Two pairs of transformer decks feed one output, 70 A from each pair. Their voltages can differ by 1.05 V, and only a choke keeps the currents equal. Design its centre-tapped winding: one pair feeds each end, and 140 A leaves at the tap. We need 120 a year.

The ring core has 485 mm² of iron and lies in insulating cups: 92 mm outside, 46 mm bore, 36 mm high, edges rounded to 4.5 mm. Clamping discs enter the bore from both sides with pilots of 38 mm.

Connections are crimp lugs behind the coil, with barrels parallel to its axis and 45 mm from it. The tap's lug is at 0°, 14 mm across and 19 mm long, its mouth 47.6 mm behind the coil's middle. The end lugs are at ±90°, 10 mm across and 15 mm long, with mouths at 51.6 mm.

There is no fan; stay near 3.5 A/mm².

Equal currents run opposite ways round the core and cancel; a difference magnetises it and is opposed. That needs two equal halves, here six turns each.

For 70 A I wind two copper strips of 2.24 × 4.5 mm in hand, which gives 3.5 A/mm². The bore sets the number of turns. Inside the strip it measures 40 mm, or 126 mm round, and twelve turns of two strips, each 4.9 mm wide with its glass cover, take 118 mm in one layer. Fourteen turns would need 137 mm. With twelve, a 1.05 V difference at 50 Hz brings the iron to 1.05/(4.44 × 50 × 12 × 0.000485) = 0.81 T, well below saturation.

The 40 mm bore also lets the 38 mm pilots in. The strip lies flat, so the cups' 4.5 mm edges bend it round twice its thickness.

Nothing is joined on the coil. Every strip at the ends and the tap runs on as a tail into its lug: two at each end, four at the tap. The tails leave the rim 15° from their lugs, so they stay short.

The model, in build123d:

```python
"""Group choke winding."""

from build123d import *

HEXAGON = {4: (7, 2.8, 3.2), 5: (8, 3.5, 4.7), 6: (10, 4, 5.2), 8: (13, 5.3, 6.8), 10: (16, 6.4, 8.4), 12: (18, 7.5, 10.8)}  # flats, head, nut
WASHER = (8.4, 16, 1.6)
WIRE = (2.24, 4.5)
FORM_PLAY = 0.5
TIE = (1, 16)
CHOKE_CORE_R, CHOKE_CORE_H = (26, 43), 30
CUP_WALL, CUP_FLOOR, CUP_CORNER = 2, 3, 4.5  # the corners are twice the strip's thickness
CUP_R = (CHOKE_CORE_R[0] - CUP_WALL - 2 * FORM_PLAY, CHOKE_CORE_R[1] + CUP_WALL + 2 * FORM_PLAY)
CHOKE_WIRES, CHOKE_WIRE_PITCH, CHOKE_BUILD = 24, 4.9, 3  # one layer of glass-covered strips through the bore of each choke
CHOKE_R, CHOKE_H = CUP_R[1] + CHOKE_BUILD, CHOKE_CORE_H + 2 * (CUP_FLOOR + CHOKE_BUILD)
DISC_T = 6
TAIL_R = 45
TAIL_STRAIGHT = 3
ANGLE_LUG = {1: (15, 8.5, 13), 2: (16, 10, 15), 4: (20, 14, 19), 8: (26, 18, 25)}  # tube lugs of 16, 25, 50 and 95 mm2, by the strips in them: the palm's width, the barrel across and long
LUG_THROAT = (7, 12)
TAB_Z = HEXAGON[8][2] + WASHER[2]  # a lug lies on its bolt's own nut, so that no contact is pressed through the laminate
CHOKE_INSULATOR_H = 60  # a choke stands so far off the panel that its tails can be gathered behind it
CHOKE_SEAT = CHOKE_INSULATOR_H + DISC_T
CHOKE_MID = CHOKE_SEAT + CHOKE_H / 2
UNDER = (Align.CENTER, Align.CENTER, Align.MAX)


def pair(pitch):
    return [-pitch / 2, pitch / 2]


def ring(inner, outer, height):
    with BuildPart() as piece:
        with BuildSketch():
            Circle(outer)
            Circle(inner, mode=Mode.SUBTRACT)
        extrude(amount=height)
    return piece.part


def bundle(strips):
    """The section of so many strips in a lug's barrel: they lie in one pile, or from four in two."""
    piles = 1 if strips < 4 else 2
    return strips // piles * WIRE[0], piles * WIRE[1]


def choke_tail(strips, turns, tab):
    """The strips of these turns leave the rim side by side, and are gathered into the lug in the direction tab."""
    (deep, wide), barrel = bundle(strips * len(turns)), ANGLE_LUG[strips * len(turns)][2]
    neck, share = Rot(0, 0, tab) * Pos(TAIL_R, 0, TAB_Z + LUG_THROAT[1] + barrel + TAIL_STRAIGHT - CHOKE_MID), wide / len(turns)
    with BuildPart() as tail:
        with Locations(neck):
            Box(deep, wide, barrel + TAIL_STRAIGHT, align=UNDER)
        for k, turn in enumerate(turns):
            for z in (0, -CHOKE_CORE_H / 2):
                with BuildSketch(Rot(0, 0, turn) * Pos(CHOKE_R - TIE[0], 0, z)):
                    Rectangle(CHOKE_BUILD, (strips - 1) * CHOKE_WIRE_PITCH + WIRE[1])
            with BuildSketch(neck * Pos(0, (k + 0.5) * share - wide / 2)):
                Rectangle(deep, share)
            loft(ruled=True)
    return tail.part


strips = 2

(inner, outer), turns = CUP_R, CHOKE_WIRES // strips
step = 360 / turns
end = (turns // 4 + 0.5) * step
with BuildPart() as winding:
    with BuildSketch(Plane.XZ), Locations(((inner + outer) / 2, 0)):
        RectangleRounded(outer - inner + 2 * CHOKE_BUILD, CHOKE_H, CUP_CORNER + CHOKE_BUILD)
        RectangleRounded(outer - inner, CHOKE_H - 2 * CHOKE_BUILD, CUP_CORNER, mode=Mode.SUBTRACT)
    revolve(axis=Axis.Z)
    with BuildSketch():
        Circle(inner + 2)
        with PolarLocations(outer, turns, step / 2), GridLocations(0, CHOKE_WIRE_PITCH, 1, strips):
            Rectangle(outer + inner, WIRE[1])
    extrude(amount=CHOKE_H, both=True, mode=Mode.INTERSECT)
    with Locations((0, 0, -TIE[1] / 2)):
        add(ring(outer, outer + TIE[0], TIE[1]))
    add([choke_tail(strips, [-end], -90), choke_tail(strips, [end], 90), choke_tail(strips, pair(step), 0)])

result = winding.part
```
